A measuring carriage slides on two round shafts. While the machine is wheeled about, a hand lock must fix the carriage to one of them. Design the body of that lock. The datum is the shaft's axis; y points to the outside, where the hand comes from, and z up.

- Shaft: 25 mm, polished, clamped at both ends. The carriage plate is lowered on to the rail from above with the lock already on it.
- Carriage plate: underside at z = 21, 8 mm thick; it can be drilled.
- Clamping element: an M6 thumb screw with a nylon tip, 20 mm long. Fingers give it 450 N.
- Hold: 180 N along the shaft. The carriage's plastic sleeves take the shaft's side push.
- An energy chain runs inside y = -22.
- Unlocked, nothing may touch the shaft.
- Two a year, outdoors.

Since the plate comes down over a fixed shaft, the block has to be open below. I mill it from 12 mm thick 6061 plate as an arch, 45 mm wide and 30 mm high. Its 27 mm notch leaves 1 mm round the shaft when the screw is slack.

The M6 thread enters level with the shaft's axis, so the push is purely sideways. The outer leg is 11.5 mm thick there, nearly two screw diameters of thread. The inner leg is only 6.5 mm, as it carries little, and it ends at y = -20, clear of the chain.

With friction of 0.2 at the tip and again at the sleeves, 450 N holds 450 x 0.4 = 180 N. That just meets the brief, with nothing to spare.

Two M4 threads in the top, 28 mm apart, hold it to the plate. The push tries to tip the block with 450 N x 21 mm, which puts about 220 N on the inner screw.

The part in FreeCAD (millimetres):

```python
"""Lock block. Transport lock: its thumb screw presses the far shaft into the two sleeves, 450 N by the fingers, and holds the carriage against 180 N."""

import FreeCAD as App
import Part
from FreeCAD import Vector

PITCH = {2: 0.4, 2.5: 0.45, 3: 0.5, 4: 0.7, 5: 0.8, 6: 1.0, 8: 1.25, 10: 1.5, 12: 1.75}
SHAFT_D = 25
SHAFT_Z = 461
PLATE_TOP = 490
PLATE_T = 8
BLOCK_UP = PLATE_TOP - PLATE_T - SHAFT_Z
LOCK_T = 12
LOCK_Y = (-20, 25)
LOCK_DOWN = 9
LOCK_SCREW_Y = (-15, 13)
LOCK_THREAD = 6
Y = Vector(0, 1, 0)
Z = Vector(0, 0, 1)


def hole(point, way, d, depth):
    """A flat-bottomed or through hole below a point, in a face that looks along way."""
    return Part.makeCylinder(d / 2, depth, point, way * -1)


def tapped(point, way, d, depth):
    """A blind thread, with the tap drill's run-out under it."""
    thread = hole(point, way, d, depth)
    return thread.fuse(hole(point, way, round(d - PITCH[d], 1), depth + 2 * PITCH[d]))


(y0, y1), notch = LOCK_Y, SHAFT_D + 2
x, r = -LOCK_T / 2, notch / 2
outline = Part.makePolygon([
    Vector(x, r, 0),
    Vector(x, r, -LOCK_DOWN),
    Vector(x, y1, -LOCK_DOWN),
    Vector(x, y1, BLOCK_UP),
    Vector(x, y0, BLOCK_UP),
    Vector(x, y0, -LOCK_DOWN),
    Vector(x, -r, -LOCK_DOWN),
    Vector(x, -r, 0),
])
arch = Part.Arc(Vector(x, -r, 0), Vector(x, 0, r), Vector(x, r, 0)).toShape()
profile = Part.Face(Part.Wire(outline.Edges + [arch]))
part = profile.extrude(Vector(LOCK_T, 0, 0))

part = part.cut(hole(Vector(0, y1, 0), Y, LOCK_THREAD, y1))
for y in LOCK_SCREW_Y:
    part = part.cut(tapped(Vector(0, y, BLOCK_UP), Z, 4, 9.5))

result = part.removeSplitter()
Part.show(result)
```
